- Backbone of a miniature linear actuator: guides the nut, holds the position sensor and carries side load to the housing.
- Datum: rear end, on the screw's axis; z runs forward.
- Housing socket: 12.2 mm square, 7.4 deep, with a 2.44 mm peg from each side at z = 4.8. Epoxy fills the gap and bonds the tube on three sides; the fourth, the housing's lid, stays dry.
- Bearing: 10 mm body enters 2.4 mm; its 11.2 mm flange bears on the end face.
- Nut: 9.45 wide, 8.85 high, centred 0.3 below the axis. It slides between z = 2.4 and 59.4 and must not turn under 41 mN m.
- Sensor strip: 7 by 0.4 mm, above the nut, tracks facing down, z = 2.6 to 57.2. Three 0.5 mm wires start on its upper face at z = 4.2 and run rearward, over the bearing's flange.
- Front guide: its flange seats at z = 62.2. Its barbs are 2.1 mm round on top at z = 58.6, and 5 by 2 mm below at z = 56.4.
- Load: 30 N sideways, 111 mm ahead of the housing.
- Yearly need: 10,000.

The functions run lengthwise, so one extruded section can hold nearly all of them. In 6063-T6 the 12 mm square sees about 23 MPa where it leaves the housing: 3.3 N m over some 860 mm⁴.

The slideway is 9.6 mm wide and 9.0 high, 0.15 mm over the nut. Extrusion alone won't hold that play, so the bore is broached. Above it, a T-slot of 7.2 by 0.5 mm holds the strip behind two lips; below, a 6.2 mm groove gives the guide's latch room. Both leave 0.7 mm of skin, and the side walls are 1.2 mm.

The rear is bored to 10.02 mm, so the bearing is aligned with the slideway itself. A notch 4 by 4.8 mm frees the sensor's wires.

In front, a 2.5 mm hole and a 5.4 by 2.4 mm window leave 0.2 mm round each barb, so both can click in despite length tolerances. Black anodising finishes it.

The part in CadQuery (millimetres):

```python
"""Guide tube. Along z from its rear end; y is up."""

import cadquery as cq

LEAD_IN, EDGE_BREAK = 0.3, 0.1
PEG_X = 2.6
TUBE_W, TUBE_R, TUBE_TIP_X = 12, 1, -54.8
TUBE_WALL, TUBE_SKIN, TUBE_REAR_X = 1.2, 0.7, 7.4
TUBE_L, TUBE_IN, GROOVE_Z = TUBE_REAR_X - TUBE_TIP_X, TUBE_W - 2 * TUBE_WALL, TUBE_W / 2 - TUBE_SKIN
GROOVE_W = 6.2
SLIDEWAY_Z = 4.2
T_SLOT_W = 7.2
T_SLOT_H = 0.5
SECTION_R = 0.2
TUBE_HOLE_D, TUBE_HOLE_END = 2.5, 3.6
WINDOW_W, WINDOW_L, WINDOW_END = 5.4, 2.4, 5.8  # for the main latch
NOTCH_W, NOTCH_L, MILLED_R = 4, 4.8, 0.9  # opens the strip's terminals
BEARING_D = 10
BEARING_W = 3
FLANGE_T = 0.6
BEARING_SEAT_D, BEARING_SEAT_L = BEARING_D + 0.02, BEARING_W - FLANGE_T + EDGE_BREAK


def half_section(profile):
    """The section of a round piece, from its (radius, z) outline to the axis."""
    return cq.Workplane("XZ").polyline([(0, profile[0][1]), *profile, (0, profile[-1][1])]).close()


def symmetric(half):
    """A closed outline from its right half, which runs upward."""
    return half + [(-x, y) for x, y in reversed(half)]


def tube_bore():
    """The corners of the tube's inside: latch groove, slideway, lip and T-slot."""
    side, groove, lip_z = TUBE_IN / 2, GROOVE_W / 2, GROOVE_Z - T_SLOT_H
    return symmetric([(groove, -GROOVE_Z), (groove, -side), (side, -side), (side, SLIDEWAY_Z), (groove, SLIDEWAY_Z), (groove, lip_z),
                      (T_SLOT_W / 2, lip_z), (T_SLOT_W / 2, GROOVE_Z)])


def bearing_seat_profile():
    r = BEARING_SEAT_D / 2
    return [(r + LEAD_IN, 0), (r, LEAD_IN), (r, BEARING_SEAT_L)]


section = cq.Workplane("XY").polyline(tube_bore()).close().extrude(TUBE_L).edges("|Z").fillet(SECTION_R)
tube = cq.Workplane("XY").rect(TUBE_W, TUBE_W).extrude(TUBE_L).edges("|Z").fillet(TUBE_R).cut(section)

# hole for the upper latch
latch_hole = cq.Workplane("XZ").center(0, TUBE_L - TUBE_HOLE_END).circle(TUBE_HOLE_D / 2).extrude(-TUBE_W)
# wire notch
notch = cq.Workplane("XZ").rect(NOTCH_W, 2 * NOTCH_L).extrude(-TUBE_W).edges("|Y").fillet(MILLED_R)
tube = tube.cut(latch_hole).cut(notch)

# window for the main latch, peg holes and bearing seat
window = (
    cq.Workplane("XZ")
    .center(0, TUBE_L - WINDOW_END)
    .rect(WINDOW_W, WINDOW_L)
    .extrude(TUBE_W)
    .edges("|Y")
    .fillet(MILLED_R)
)
peg_holes = cq.Workplane("YZ").center(0, TUBE_REAR_X - PEG_X).circle(TUBE_HOLE_D / 2).extrude(TUBE_W, both=True)
bearing_seat = half_section(bearing_seat_profile()).revolve(360, (0, 0, 0), (0, 1, 0))
tube = tube.cut(window).cut(peg_holes).cut(bearing_seat)

result = tube
```
